- Coloured trim round the upper left half of a toy robot's foot. Both feet use it.
- Datum: x backward, y up from the floor, z to the left from the foot's middle seam. The ankle axis is at (18, 45).
- Pocket in the foot's curved skin (surface supplied): 1.05 mm deep, with its lower edge outside a line through (-44, 42), (-31, 31), (-24, 26), (-18, 25.5), (-15, 27), (-11, 18) and (58, 17). It lies 0.2 mm outside at the seam and 0.6 mm at z = 31, as the pocket's sides open outward by 0.6 degrees.
- Beside the leg the foot's wall ends under the trim, along a line through (-20.2, 39.7), (-14.5, 36.4), (-4, 32.8) and (12, 35.2).
- Holes of 3.0 mm along z at (-5, 30) and (22, 29).
- A partner on the right half meets it at z = 0, before and behind the leg.
- The shin rocks by up to 9 degrees in the foot's mouth. Its ankle hub is 22 mm across, from z = 21 outward.
- Knocks against furniture; no steady load.
- 200,000 a year.

Feet hit things, so a band stuck on top would be levered off. I let it into the pocket: 1.2 mm thick over 0.05 mm of cement, with its face only 0.2 mm above the foot. Beside the leg the foot's wall ends first, and the band's upper edge overhangs it with neither wall nor cement behind.

A strap across the instep rises to 1.3 mm above the skin, for relief where the eye falls. It is part of the band, so it adds no piece to assemble.

The band is cut back to the mouth in which the shin rocks. Under the ankle hub it has a 23 mm round notch, at least 0.5 mm clear of the hub.

Two pegs, 2.9 mm at their tips, fix its place in the holes. They run along z, square to the seam, and the edges taper by 0.6 degrees. Bright blue ABS then leaves a two-plate mould with the face in one half and the pegs in the other.

CAD program (FreeCAD, mm):

```python
"""Instep band left."""

import math
import FreeCAD as App
import Part
from FreeCAD import Vector

draft = 1.5  # skins
rib_draft = 0.6  # bosses, ribs and the edges of panels
cement = 0.05  # gap under cemented trim
peg_d = 3.0  # locating pegs of the trim
ankle = (18, 45)
ankle_hub_d = 22
foot_form = ((
    (6, (-50, 12), (-37, 28), (-11, 33), (30, 31), (47, 25), (53, 10)), (13, (-51, 12), (-38, 29), (-11, 33), (30, 32), (47, 25), (53, 10)),
    (23, (-49, 12), (-36, 27), (-10, 32), (30, 31), (46, 24), (51, 10)), (31, (-43, 11), (-32, 23), (-7, 30), (29, 30), (45, 23), (49, 10)),
    (38, (-34, 9), (-24, 19), (-2, 27), (29, 29), (43, 22), (47, 10)), (44, (-24, 8), (-15, 16), (3, 24), (28, 27), (41, 21), (45, 9)),
    (48, (-13, 7), (-6, 13), (7, 21), (27, 25), (39, 19), (43, 9))), 0, (3, 0.96, 0.93), None)
foot_mouth = [(-23.5, -5), (-23.2, 8), (-21, 8.2), (-20.7, 13), (-14.5, 21), (-4, 26.3), (5, 26.6), (25, 26.2), (32, 23.5), (40, 14), (41.5, 8), (41.8, -5)]
foot_edge = [(-60, -5), (60, -5), (60, 44), (30, 39), (6, 39), (-20, 46), (-60, 46)]
band = [(-44, 42), (-31, 31), (-24, 26), (-18, 25.5), (-15, 27), (-11, 18), (58, 17), (58, 52), (-44, 52)]
band_strap = [(-29, 37, 1), (-27, 33, 2), (-20, 29, 4), (-7, 29, 3), (1, 35), (-4, 42), (-22, 40, 2)]
band_wall, band_pegs = 1.15, ((-5, 30, 25.5), (22, 29, 27.5))
END_WEIGHT = 10  # puts more of a skin's sections into its rounded ends


def mitre(a, b, c, first, second):
    """Corner b, after the sides ab and bc have moved to their left by first and second."""
    (ux, uy), (vx, vy) = [((q[0] - p[0]) / math.dist(p[:2], q[:2]), (q[1] - p[1]) / math.dist(p[:2], q[:2])) for p, q in ((a, b), (b, c))]
    along, across = (second - first) * (ux * vy - uy * vx), (first + second) / (1 + ux * vx + uy * vy) / 2
    along /= -max(1 - ux * vx - uy * vy, 0.3) * (1 + ux * vx + uy * vy) * 2
    return b[0] - (uy + vy) * across + (ux + vx) * along, b[1] + (ux + vx) * across + (uy + vy) * along


def contour(points, inset=0.0, z=0.0):
    """A closed outline through corners (x, y) or (x, y, radius), moved inward by inset."""
    if sum(p[0] * q[1] - p[1] * q[0] for p, q in zip(points, [*points[1:], points[0]])) < 0:
        points = points[::-1]
    corners = [Vector(*mitre(points[k - 1], p, points[(k + 1) % len(points)], inset, inset), z) for k, p in enumerate(points)]
    turns = []
    for k, (p, b) in enumerate(zip(points, corners)):
        u, v = (b - corners[k - 1]).normalize(), (corners[(k + 1) % len(points)] - b).normalize()
        half = u.getAngle(v) / 2
        radius = max(p[2] - math.copysign(1, u.cross(v).z) * inset, 0.2) if len(p) > 2 else 0
        reach = radius * math.tan(half)
        turns.append((b - u * reach, b + (v - u).normalize() * (radius * (1 / math.cos(half) - 1)), b + v * reach) if radius else (b,))
    edges = []
    for turn, following in zip(turns, [*turns[1:], turns[0]]):
        edges += [Part.Arc(*turn).toShape()] if len(turn) > 1 else []
        edges.append(Part.LineSegment(turn[-1], following[0]).toShape())
    return Part.Wire(edges)


def pad(points, z0, z1, lean=rib_draft):
    """An outline at z0, drawn to z1. It narrows on the way by lean degrees a side, or widens if that is negative."""
    end = contour(points, abs(z1 - z0) * math.tan(math.radians(lean)), z1)
    return Part.makeLoft([contour(points, 0, z0), end], True, True)


def post(at, d, z0, z1, lean=0.0):
    """A round of diameter d at z0 that narrows toward z1 by lean degrees a side."""
    base, height = Vector(*at, z0), z1 - z0
    if not lean:
        return Part.makeCylinder(d / 2, height, base)
    return Part.makeCone(d / 2, d / 2 - height * math.tan(math.radians(lean)), height, base)


def part_off(shape):
    """Takes away all that lies below the parting plane."""
    return shape.cut(Part.makeBox(800, 800, 80, Vector(-400, -400, -80)))


def even(rows, count):
    """Rows of numbers at even steps, on curves that pass through the given rows and never overshoot them."""
    steps = [math.hypot(b[0] - a[0], max(abs(v - u) for u, v in zip(a[1:], b[1:]))) for a, b in zip(rows, rows[1:])]
    rates = [[(v - u) / h for u, v in zip(a, b)] for a, b, h in zip(rows, rows[1:], steps)]
    slopes = [rates[0], *([2 * p * q / (p + q) if p * q > 0 else 0 for p, q in zip(a, b)] for a, b in zip(rates, rates[1:])), rates[-1]]
    out = []
    for i in range(count):
        s, k = i * sum(steps) / (count - 1), 0
        while k < len(steps) - 1 and s > steps[k]:
            s, k = s - steps[k], k + 1
        t, h = s / steps[k], steps[k]
        out.append([(1 + 2 * t) * (1 - t) ** 2 * a + t * (1 - t) ** 2 * h * p + t * t * (3 - 2 * t) * b + t * t * (t - 1) * h * q
                    for a, b, p, q in zip(rows[k], rows[k + 1], slopes[k], slopes[k + 1])])
    return out


def corners_of(row):
    """A row's corners, with the foot of each side wall on the parting plane and draft up to its head."""
    points = row[1:]
    (x0, z0), (x1, z1), slope = points[0], points[-1], math.tan(math.radians(draft))
    return [(x0, 0), (x0 + slope * z0, z0), *points[1:-1], (x1 - slope * z1, z1), (x1, 0)]


def sunk(sections, heights, depth):
    """The sections of a skin that lies depth under the given one, measured square to its surface."""
    out = []
    for k, points in enumerate(sections):
        low, high, shifts = max(k - 1, 0), min(k + 1, len(sections) - 1), []
        for i, (a, b) in enumerate(zip(points, points[1:])):
            dx, dz = [sum(sections[high][j][c] - sections[low][j][c] for j in (i, i + 1)) / 2 for c in (0, 1)]
            slope = (dx * (b[1] - a[1]) - dz * (b[0] - a[0])) / math.dist(a, b) / (heights[high] - heights[low])
            shifts.append(-depth * min(math.hypot(1, slope), 2.4))
        inner = [mitre(a, b, c, p, q) for a, b, c, p, q in zip(points, points[1:], points[2:], shifts, shifts[1:])]
        out.append([(points[0][0] - shifts[0], 0), *inner, (points[-1][0] + shifts[-1], 0)])
    return out


def closing(y, points, way, rise, keep_x, keep_z):
    """Rows that close a skin beyond y over rise, down to a drafted end face with keep_x of its width and keep_z of its height."""
    middle, rows = (points[0][0] + points[-1][0]) / 2, []
    for angle in (18, 36, 54, 70, 84):
        c, s = math.cos(math.radians(angle)), math.sin(math.radians(angle))
        shape = [(middle + (x - middle) * (keep_x + (1 - keep_x) * c), z * (keep_z + (1 - keep_z) * c)) for x, z in points]
        rows.append([y + way * rise * s, -way * END_WEIGHT * s, *(v for p in shape for v in p)])
    return rows


def skin(form, depth=0.0):
    """A smooth half body, or the body that lies depth inside it. It runs a little past the parting plane.

    form: (rows, crisp, bottom, top). A row is its y and the corners (x, z) of its section, from one side wall over to the other.
    crisp: 0 rounds the corners fully, 1 and 2 leave flats between them.
    bottom, top: (rise, keep_x, keep_z) closes that end, None leaves it open."""
    rows, crisp, bottom, top = form
    fine = even([[row[0], *(v for p in corners_of(row) for v in p)] for row in rows], 3 * len(rows))
    heights = [row[0] for row in fine]
    sections = sunk([list(zip(row[1::2], row[2::2])) for row in fine], heights, depth)
    table = [[y, 0, *(v for p in points for v in p)] for y, points in zip(heights, sections)]
    for way, end, k in ((-1, bottom, 0), (1, top, -1)):
        if end:
            rise = max(end[0] - depth, min(end[0], 3))
            start = heights[k] + way * (end[0] - depth - rise)
            body = [row for row in table[::way] if way * (row[0] - start) < -0.5]
            table = [*body, [start, *table[k][1:]], *closing(start, sections[k], way, rise, *end[1:])][::way]
        else:
            table[k][0] += way * depth / 4
    wires, tilt, drop = [], math.tan(math.radians(draft)), 4 + 0.6 * depth
    below = lambda foot, head, z: (foot[0] + (head[0] - foot[0]) * z / head[1], z)
    for y, lean, *flat in even(table, min(2 * len(rows) + 6 * bool(top) + 6 * bool(bottom), 30)):
        points = list(zip(flat[::2], flat[1::2]))
        points = [below(points[0], points[1], -1), *points[1:-1], below(points[-1], points[-2], -1)]
        poles = [(a[0] + (b[0] - a[0]) * i / (crisp + 1), a[1] + (b[1] - a[1]) * i / (crisp + 1)) for a, b in zip(points, points[1:]) for i in range(crisp + 1)]
        poles = [(points[0][0] - tilt * drop, -drop), *poles, points[-1], (points[-1][0] + tilt * drop, -drop)]
        spans = len(poles) - 4
        poles = [Vector(x, y + lean / END_WEIGHT * tilt * z, z) for x, z in poles]
        knots = [-0.5, *(float(i) for i in range(spans + 1)), spans + 0.5]
        arch = Part.BSplineCurve()
        arch.buildFromPolesMultsKnots(poles, [3] + [1] * (spans + 1) + [3], knots, False, 2)
        wires.append(Part.Wire([arch.toShape(), Part.LineSegment(poles[-1], poles[0]).toShape()]))
    body = Part.makeLoft(wires, True, False, False, 8)
    return body.cut(Part.makeBox(800, 800, 20.4 - drop, Vector(-400, -400, -20))).Solids[0]


def relief(form, height, outline):
    """A raised field: the skin, grown by height, within an outline."""
    return skin(form, -height).common(pad(outline, -1, 60))


def upright(points, y0, y1):
    """An outline in (x, z), drawn from y0 to y1."""
    corners = [Vector(x, y0, z) for x, z in points]
    return Part.Face(Part.makePolygon([*corners, corners[0]])).extrude(Vector(0, y1 - y0, 0))


def trim(form, top, outline, pegs, under=-cement, lands=()):
    """A panel that lies on a skin, with its pegs and the raised lands (height, outline) on it."""
    panel = relief(form, top, outline)
    for height, land in lands:
        panel = panel.fuse(relief(form, height, land))
    stems = [post(p, peg_d - 0.2, end - 5, 60, -rib_draft) for *p, end in pegs]
    return panel.cut([skin(form, under).cut(stems), *(post(p, peg_d + 1, -8, end) for *p, end in pegs)])


def foot_trim():
    """The mouth in which the shin rocks, and the notch under its hub."""
    return [upright(foot_mouth, 33, 60), post(ankle, ankle_hub_d + 1, 15, 50, -2)]


def make_instep_band_left():
    strip = trim(foot_form, 0.2, band, band_pegs, under=band_wall - 0.1 - cement, lands=[(1.3, band_strap)])
    strip = strip.common(pad(foot_edge, -5, 50))
    strip = strip.cut(foot_trim())
    return part_off(strip).removeSplitter()


result = make_instep_band_left()
Part.show(result)
```
